In a poseable figure's elbow, a stem turns against a fibre brake ring. Springs under a lock nut press the ring. The part wanted lies between springs and ring, and must turn with the stem so that no turning force reaches the nut.

- Ring: 26 mm outside, 16.2 bore.
- Stem: an 8 mm square, 3 mm high, with its corners rounded to 10.8 mm across. It starts 0.6 mm below the ring's face. An M6 stud follows.
- The first spring bears with its rim, 12.5 mm across, at 660 N.
- The ring drags with up to 2.2 N m.
- As the ring wears by 0.6 mm, the spring must never come to rest on the square.
- It sits in a 27 mm bore, indoors, without grease.
- Six a year.

A square hole of 8.1 mm fits the stem's square with 0.1 mm of play and takes the drag directly, so the nut cannot be worked loose. The hole's corners reach 5.7 mm from the centre. The spring's rim is at 6.25 mm, so it still has metal under it all round.

The thickness follows from wear. The square ends 2.4 mm above a new ring. A 3 mm washer stands 0.6 mm proud of it and comes flush only when the ring has lost its full 0.6.

The outside is 26 mm, to cover the ring. The spring presses about 4.7 mm inside the ring's effective radius, which twists the washer with 660 x 4.7 / 2π = 490 N mm. At a corner of the hole that gives about 70 MPa. Stainless sheet bears this easily and does not rust against dry fibre. It is laser-cut, hole included.

CAD program (FreeCAD, mm):

```python
"""Elbow keyed washer."""

import FreeCAD as App
import Part
from FreeCAD import Vector

EYE = 13
CHEEK = 3
SQUARE = 8
SQUARE_PLAY = 0.1

hole = SQUARE + SQUARE_PLAY

washer = Part.makeCylinder(EYE, CHEEK)
washer = washer.cut(Part.makeBox(hole, hole, CHEEK + 2, Vector(-hole / 2, -hole / 2, -1)))

result = washer
Part.show(result)
```
